This part closes the dry spring chamber at the back of a hydraulic spool valve and is the seat for one end of its centring spring pack. Depths are from the joint face, outward.
- The valve body has a flat end with a 32 mm chamber and four M8 threads, 20 mm deep, on a 40 mm square round the same axis.
- A spring cup with a 30 mm flange and an 18.5 mm bore rests at 9 mm depth. That depth sets the valve's neutral, so hold it within 0.03 mm.
- A 10 mm screw head on the spool's tail moves along the axis and comes out to 13.1 mm.
- The cup pushes outward with 160 N at rest and 2.5 kN when someone leans on the lever.
- Air must get in and out as the spool moves, and oil from a worn seal must show.
- Outdoors, in rain. 3,000 a year.

The cup's push is spread round a wide seat, so grey iron GJL-300 will do, sand cast and painted. It is 56 mm square and 17 mm thick, with 2° of draft from the joint face.

Two pockets are machined on the axis. The first is 32 mm wide and 9 mm deep, and its floor is the cup's seat. The second is 16 mm wide and 14 mm deep. It clears the moving screw head by 0.9 mm and leaves a 3 mm floor. The chamber breathes and drains through a 3 mm hole, drilled up through the middle of the cover's lower edge into the first pocket, 4.5 mm from the joint face. A 1.5 mm hole through the floor would let it breathe too. But that hole would be on the axis, which lies level when the valve stands on its base, so leaked oil would stand 15 mm deep before any dripped out, and rain that is drawn in would stay there to rust the spring or freeze. The cover fits the body four ways round, so it must be fitted with the 3 mm hole pointing down.

The corners are cast down to 11.5 mm, and flat screw seats are cut at 10 mm. M8 × 25 screws then reach 15 mm into the body, and their heads stand 1 mm proud of the cover. At 2.5 kN each screw carries about 630 N, little for an M8.

The part in CadQuery (millimetres):

```python
"""Rear cover."""

import cadquery as cq

DRAFT = 2
CHAMBER_D = 32
SCREW_SPAN = 40
COVER_W, COVER_R, FLANGE_T, CORNER_R, BLEND = 56, 8, 11.5, 9, 1.5
SEAT_D, SEAT_Z, SCREW_HOLE = 16, 10, 9
REAR_T = 17
VENT_D, VENT_Z = 3, 4.5  # the spring chamber breathes and drains here, and a worn seal shows; fitted with this hole (-Y) down
POCKET_DEPTH, HEAD_ROOM_D, HEAD_ROOM_DEPTH = 9, 16, 14


def rounded_square(width, radius):
    return cq.Sketch().rect(width, width).vertices().fillet(radius)


def cast_cover(thickness):
    """A square plate with a recess for each screw head, as cast."""
    recess = (
        cq.Workplane("XY", origin=(0, 0, FLANGE_T))
        .placeSketch(rounded_square(4 * CORNER_R, CORNER_R))
        .extrude(thickness, taper=-DRAFT)
        .faces("<Z")
        .edges()
        .fillet(BLEND)
        .val()
    )
    pitch = SCREW_SPAN + 2 * CORNER_R
    recesses = (
        cq.Workplane("XY")
        .rarray(pitch, pitch, 2, 2)
        .eachpoint(lambda at: recess.moved(at), True)
    )
    return (
        cq.Workplane("XY")
        .placeSketch(rounded_square(COVER_W, COVER_R))
        .extrude(thickness, taper=DRAFT)
        .cut(recesses)
        .edges("%CIRCLE")
        .filter(
            lambda e: abs(e.Center().z - FLANGE_T) < 0.01
            and e.Center().Length > COVER_W / 2 + 5
        )
        .fillet(BLEND)
    )


cover = (
    cast_cover(REAR_T)
    .copyWorkplane(cq.Workplane("XY", origin=(0, 0, REAR_T)))
    .rarray(SCREW_SPAN, SCREW_SPAN, 2, 2)
    .cboreHole(SCREW_HOLE, SEAT_D, REAR_T - SEAT_Z)
    .cut(cq.Workplane("XY").circle(CHAMBER_D / 2).extrude(POCKET_DEPTH))
    .cut(cq.Workplane("XY").circle(HEAD_ROOM_D / 2).extrude(HEAD_ROOM_DEPTH))
    .cut(cq.Workplane("XZ", origin=(0, 0, VENT_Z)).circle(VENT_D / 2).extrude(COVER_W / 2))
)

result = cover
```
